This part hangs a 4 kg fuse cutout on its cross-arm bracket. At one end it joins a steel band, 28 mm wide and 42 mm across its outside, which is clamped round the middle of the insulator. At the other it lies on the bracket's level pad under one M12 bolt.

The insulator must lean 15° from plumb, its top away from the pole. Its sheds reach 44 mm from the axis, so keep the bolt at least 90 mm from the axis.

The worst load is a hook stick's shove of 200 N, square to the insulator and toward the bracket, along a line 84 mm above the band's centre. The part lives outdoors for decades. The yearly need is 20,000.

A flat strip with one kink does this. I take mild steel, 40 × 5 mm, which a press can pierce, notch and bend, and which welds to the band. Zinc goes on after welding.

The end at the band is cut to a 21 mm radius, so it sits on the band's crown and leaves room for a weld along both faces. The kink comes 43 mm from the axis and turns the outer leg 15° down the insulator. With that leg flat on the level pad, the insulator leans as asked. Its inside radius is 10 mm, two thicknesses.

The 14 mm hole lies 68 mm along the leg, about 109 mm from the axis and 18 mm below the band's centre. The lever of the shove is then 102 mm and the moment 20.3 Nm. Through the hole, 26 × 5² / 6 = 108 mm³ remains, so the stress is 188 N/mm² against 235 at yield.

The part in OpenSCAD (millimetres):

```openscad
// Mounting strap. The origin is the band's centre, on the insulator's axis; x runs up the insulator and z out toward the bracket.

$fn = 96;

TRUNK_D = 38;
STRAP_T = 2;
BAND_W = 28;
FLAT_T = 5;
MOUNT_W = 40;
MOUNT_KNEE = 43;
MOUNT_L = 86;
MOUNT_TILT = 15;
MOUNT_HOLE = 14;  // for the M12 carriage bolt of the cross-arm bracket
MOUNT_END = 18;
MOUNT_FOOT = 15;
CORNER_R = 8;
BEND_R = 2 * FLAT_T;  // inside radius
BEND_STEPS = 12;
eps = 0.01;

function polar(length, angle) = length * [cos(angle), sin(angle)];

// Section of the strip, with its middle line on x = 0 from the band to the knee
module bent() {
    middle = BEND_R + FLAT_T / 2;
    centre = [-middle, MOUNT_KNEE - middle * tan(MOUNT_TILT / 2)];
    end = [0, MOUNT_KNEE] + polar(MOUNT_L, 90 + MOUNT_TILT);
    polygon(concat(
        [[FLAT_T / 2, MOUNT_FOOT]],
        [for (i = [0:BEND_STEPS]) centre + polar(BEND_R + FLAT_T, MOUNT_TILT * i / BEND_STEPS)],
        [end + polar(FLAT_T / 2, MOUNT_TILT), end - polar(FLAT_T / 2, MOUNT_TILT)],
        [for (i = [BEND_STEPS:-1:0]) centre + polar(BEND_R, MOUNT_TILT * i / BEND_STEPS)],
        [[-FLAT_T / 2, MOUNT_FOOT]]
    ));
}

// Waste outside the rounded corner at +y of the strip's outer end
module corner_cut() {
    translate([0, MOUNT_W / 2 - CORNER_R, MOUNT_L - CORNER_R])
        rotate([90, 0, 90])
            linear_extrude(2 * FLAT_T, center = true)
                difference() {
                    square(CORNER_R + eps);
                    circle(CORNER_R);
                }
}

module strap() {
    difference() {
        rotate([90, 0, 0])
            linear_extrude(MOUNT_W, center = true)
                bent();

        // Seat on the band
        rotate([0, 90, 0])
            cylinder(r = TRUNK_D / 2 + STRAP_T, h = BAND_W, center = true);

        // Rounded corners and bolt hole of the tilted end
        translate([0, 0, MOUNT_KNEE])
            rotate([0, -MOUNT_TILT, 0]) {
                corner_cut();
                mirror([0, 1, 0])
                    corner_cut();
                translate([0, 0, MOUNT_L - MOUNT_END])
                    rotate([0, 90, 0])
                        cylinder(d = MOUNT_HOLE, h = 2 * FLAT_T, center = true);
            }
    }
}

strap();
```
